Two die-cast parts of a motor's cable elbow meet on a flat joint, and this part seals it. It lies in a recess of the upper one. Datum: the centre of the recess, x along it, y across.

- Recess: 56.5 by 37.2 mm and 1.15 mm deep, closed by the flat face below. Its ends are 27 mm wide, with slanted corners.
- On each long side a metal land, 10 mm long, comes in to y 16. A 3.4 mm screw hole at y ±17 breaks through its inner edge.
- The hollow above the recess is 49.3 by 24.4 mm and must stay open for leads.
- The flat face below has an opening for the leads too, from x -23.9 to 22.3. It narrows from 26.8 mm at the first end to 24.6 mm at the other, and reaches y ±12.9 between the lands.
- Neither face is machined, so expect small unevenness.
- IP65 against coolant, 105 C.
- Yearly need: 6,000.

Cast faces are never quite flat, so the rubber must have some depth to give. It is cut from 1.5 mm fluororubber sheet; in a 1.15 mm recess that is a squeeze of 0.35 mm, or 23%. A 1.3 mm sheet would leave only 0.15 mm to take up the unevenness.

The outline keeps 0.3 mm from the recess's edge, as squeezed rubber spreads and needs somewhere to go. A notch on each long side passes the land. It comes in to y 15.1, which is 0.2 mm inside the edge of the screw hole, so the hole stays outside the seal.

The window is 49 by 24.5 mm with 3 mm corners, which matches the hollow. At the notches 2.85 mm of rubber is left, but the opening below is wider than the window there. Between both faces lie 15.1 - 12.9 = 2.2 mm, the narrowest place of the seal and still nearly twice its squeezed height. A steel-rule die cuts the shape in one stroke.

The part in build123d (millimetres):

```python
"""Hood gasket."""

from math import sqrt
from build123d import *

CLEARANCE = {2.5: 2.9, 3: 3.4, 4: 4.5, 5: 5.5, 6: 6.6}
HOOD_GASKET_T = 1.5
HOOD_LAND_L = 10
ELBOW_FACE = 27
CHEEK_GAP, CHEEK_PLAY = 40, 0.2  # between two side walls of the lower casting, and the play on each side of the upper one, the hood
HOOD_L = 61.5
HOOD_W = CHEEK_GAP - 2 * CHEEK_PLAY
HOOD_SCREW_Y = 17
HOOD_ROOM_W = 24.5
HOOD_RIM, HOOD_END_RIM, HOOD_GASKET_PLAY = 1.2, 2.5, 0.3  # round the gasket's recess


def corners(x, y):
    return [(x, y), (-x, y), (-x, -y), (x, -y)]


def outline(points, plane=Plane.XY):
    """A closed sketch through (x, y) or (x, y, corner radius)."""
    area = sum(a[0] * b[1] - a[1] * b[0] for a, b in zip(points, points[1:] + points[:1]))
    with BuildSketch(plane) as sketch:
        Polygon(*[p[:2] for p in (points if area > 0 else points[::-1])], align=None)
        for radius in sorted({p[2] for p in points if len(p) > 2}):
            spots = [Vector(p[:2]) for p in points if p[2:] == (radius,)]
            fillet([v for v in sketch.vertices() if any((Vector(v) - s).length < 0.001 for s in spots)], radius)
    return sketch.sketch


def eight_sides(length, width, face, facet, radius):
    """Corners of a rectangle whose ends narrow to face over the length facet."""
    x, y = length / 2, width / 2
    half = [(x, -face / 2), (x, face / 2), (x - facet, y), (facet - x, y)]
    return [(s * u, s * v, radius) for s in (1, -1) for u, v in half]


def hood_seal_edge(inset, notch_y):
    """The outline of the gasket's recess, or inset from it that of the gasket; a notch on each side passes the land of a screw."""
    length, width, face = HOOD_L - 2 * (HOOD_END_RIM + inset), HOOD_W - 2 * (HOOD_RIM + inset), ELBOW_FACE - 2 * inset
    half = eight_sides(length, width, face, (width - face) / sqrt(2), 2)[:4]
    x = HOOD_LAND_L / 2 + inset
    half[3:3] = [(x, width / 2, 0.8), (x, notch_y, 0.8), (-x, notch_y, 0.8), (-x, width / 2, 0.8)]
    return [(s * u, s * v, r) for s in (1, -1) for u, v, r in half]


HOOD_GASKET = (hood_seal_edge(HOOD_GASKET_PLAY, HOOD_SCREW_Y - CLEARANCE[3] / 2 - 0.2), [(x, y, 3) for x, y in corners(24.5, HOOD_ROOM_W / 2)], [], 0, HOOD_GASKET_T)


def make_gasket(edge, window, holes, hole_d, thickness):
    with BuildPart() as gasket:
        extrude(outline(edge), thickness)
        if isinstance(window, list):
            extrude(outline(window), thickness, mode=Mode.SUBTRACT)
        else:
            Hole(window / 2)
        if holes:
            with Locations(holes):
                Hole(hole_d / 2)
    return gasket.part


result = make_gasket(*HOOD_GASKET)
```
